One pin holds together the moving mechanism of a small circuit breaker. It must grip the carrier, hold the indicator's arm tight against it, and let a contact lever and a latch turn freely.

The stack along the pin, from the carrier's face toward the indicator (z 0):

- indicator's arm, plastic: z -1.4 to 0, hole 1.5 mm
- carrier, plastic: z 0 to 3, hole 1.98 mm
- contact lever, copper: z 3.15 to 4.65, hole 2.1 mm
- latch, plastic: z 4.8 to 7.6, bore 2.2 mm

The case's wall is at z -3.55.

With the contacts shut, the latch presses sideways on the pin with about 16 N (estimate, to be tested), and the contact lever presses roughly the opposite way with 15 N. The breaker does 4,000 operations indoors. The pin goes in from the latch's side. Output is 500,000 breakers a year, with one pin in each.

Two parts must turn on this pin and two must not, so it is stepped. Cold heading forms the steps from wire without waste, at a rate that suits 500,000 a year; the steel is a soft grade that can be riveted afterwards.

The 2 mm shank is 7.7 mm long under the head. Latch, lever and carrier add up to 7.3 mm, so 0.4 mm of play remains however hard the end is riveted. The shank is a press fit in the carrier's 1.98 mm hole.

At the indicator the pin steps down to a 1.4 mm tail. The shoulder stands on the arm round its 1.5 mm hole, and the tail's end is spread to 2.2 mm over the other side. Riveting therefore squeezes only the arm.

The 3.2 mm head overlaps the latch's bore by 0.5 mm all round.

Bending is greatest at the carrier's face, 3.2 mm from the latch's middle: at most 16 x 3.2 / 0.785 mm³ = 65 MPa, which is low for this steel.

The model, in CadQuery:

```python
"""Latch pin, drawn as riveted. The shoulder leaves latch and contact lever free; the tail is riveted over the indicator's arm (the flag).

The model's z 0 is the head's underside, 7.7 above the carrier's face that is z 0 in the stack.
LATCH_TOP, CARRIER_LOW and FLAG_LOW count from the contact lever's middle, 3.9 above that face.
"""

import cadquery as cq

PLAY = 0.1
AXLE_D = 2
LATCH_TOP = 3.7
CARRIER_LOW = -3.9
FLAG_LOW = -5.3
PIN_HEAD_D, PIN_HEAD_H, PIN_GRIP = 3.2, 0.8, LATCH_TOP + PLAY - CARRIER_LOW
TAIL_D, TAIL_L, UPSET_D, UPSET_H = 1.4, CARRIER_LOW - FLAG_LOW, 2.2, 0.5

result = (
    cq.Workplane("XY")
    .circle(PIN_HEAD_D / 2)
    .extrude(PIN_HEAD_H)
    .faces("<Z")
    .workplane()
    .circle(AXLE_D / 2)
    .extrude(PIN_GRIP)
    .faces("<Z")
    .workplane()
    .circle(TAIL_D / 2)
    .extrude(TAIL_L)
    .faces("<Z")
    .workplane()
    .circle(UPSET_D / 2)
    .extrude(UPSET_H)
)
```
